- Sits between two roller bearings in the eye of a robot's link rod, on the pin that they share.
- Each bearing is 50 × 80 × 40 mm. The eye is 84 mm wide, and the bearings' outer faces lie flush with its sides.
- Inside the eye, a rib with a 74 mm bore separates the outer rings. The rib swings with the rod; this part stands still with the pin.
- The pin is 50.01 mm where the bearings sit.
- An M10 screw clamps both inner rings and this part along the pin with up to 50 kN.
- There are two such eyes in a robot, which makes 600 a year.

The inner rings must be clamped in one solid stack, while the outer rings rest on the rib. Two 40 mm bearings in an 84 mm eye leave 4 mm, so the spacer is 4 mm thick, the same as the rib. If it were thinner, the clamping force would go through the rollers.

A washer-like ring can be laser-cut from C45 plate, but 4 mm plate won't do as rolled: its thickness can be out by some 0.2 mm, and a thin ring would load the rollers. So the ring is cut from 5 mm plate, and both faces are ground flat and parallel, to 4 mm within 0.02 mm. Then it is tumbled, which takes off the burrs that would hold the rings apart. Turning would add a chucking for nothing.

The bore is 50.2 mm, so it slips over the pin. The outside is 60 mm, which backs the inner rings and stays 7 mm clear of the swinging rib. The face between them, less its 0.3 mm chamfers, is 744 mm², so 50 kN presses it with 67 MPa. The inner rings' rounded corners leave somewhat less to bear on, but that is still well within C45's strength, which yields above 300 MPa.

The model, in build123d:

```python
"""Rod spacer."""

import math
from collections import namedtuple
from build123d import *

HERE = Location()
Turned = namedtuple("Turned", "start outer inner edge", defaults=[(), 0.6])  # steps (diameter, up to z)
Bearing = namedtuple("Bearing", "d outside width inner_width")


def polar(r, angle):
    return r * math.cos(math.radians(angle)), r * math.sin(math.radians(angle))


ROD_BEARING = Bearing(50, 80, 40, 40)
PIN_Y = 100
FORK_BORE = 60
ROD_EYE_W = 84
PIN_SHOULDER = PIN_Y - ROD_EYE_W / 2
ROD_SPACER = Turned(PIN_SHOULDER + ROD_BEARING.width, ((FORK_BORE, PIN_SHOULDER + ROD_EYE_W - ROD_BEARING.width),), ((ROD_BEARING.d + 0.2, PIN_SHOULDER + ROD_EYE_W - ROD_BEARING.width),), 0.3)


def belt(outline, inset=0):
    """For each circle of an outline: where the belt meets it, the middle of its arc, where it leaves, and the radius."""
    circles = [(x, y, r - inset) for x, y, r in outline]
    normals = [math.degrees(math.atan2(v - y, u - x) - math.acos((r - s) / math.hypot(u - x, v - y))) for (x, y, r), (u, v, s) in zip(circles, circles[1:] + circles[:1])]
    arcs = []
    for k, (x, y, r) in enumerate(circles):
        before, after = normals[k - 1], normals[k]
        sweep_angle = (after - before) % 360 if r > 0 else -((before - after) % 360)
        arcs.append((*[(x + polar(r, a)[0], y + polar(r, a)[1]) for a in (before, before + sweep_angle / 2, after)], r))
    return arcs


def sketch(outline, inset=0):
    if len(outline) == 1:
        x, y, r = outline[0]
        return Face(Wire.make_circle(r - inset, Plane((x, y, 0))))
    arcs, edges = belt(outline, inset), []
    for (start, middle, end, r), following in zip(arcs, arcs[1:] + arcs[:1]):
        if r:
            edges.append(Edge.make_three_point_arc(start, middle, end))
        edges.append(Edge.make_line(end, following[0]))
    return Face(Wire(edges))


def sharp(points):
    return tuple((x, y, 0) for x, y in points)


def spin(outline, at=HERE, mode=Mode.ADD):
    """Revolves an outline in (radius, height) about the z of "at"."""
    add(at * Solid.revolve(Plane.XZ * sketch(outline), 360, Axis.Z), mode=mode)


def contour(piece, inside=False):
    """The (radius, z) points of a turned piece's outside or bore, with its proud corners chamfered."""
    steps, way, z, points = piece.inner if inside else piece.outer, 1 if inside else -1, piece.start, []
    for k, (d, end) in enumerate(steps):
        first = k == 0 or way * (steps[k - 1][0] - d) > 2 * piece.edge
        last = end == piece.outer[-1][1] if k == len(steps) - 1 else way * (steps[k + 1][0] - d) > 2 * piece.edge
        points += [(d / 2 + way * piece.edge, z), (d / 2, z + piece.edge)] if first else [(d / 2, z)]
        points += [(d / 2, end - piece.edge), (d / 2 + way * piece.edge, end)] if last else [(d / 2, end)]
        z = end
    return points


def lathe(piece):
    for points, mode in ((contour(piece), Mode.ADD), (contour(piece, True), Mode.SUBTRACT)):
        if points:
            spin(sharp([(0, points[0][1]), *points, (0, points[-1][1])]), mode=mode)


with BuildPart() as part:
    lathe(ROD_SPACER)

result = part.part
```
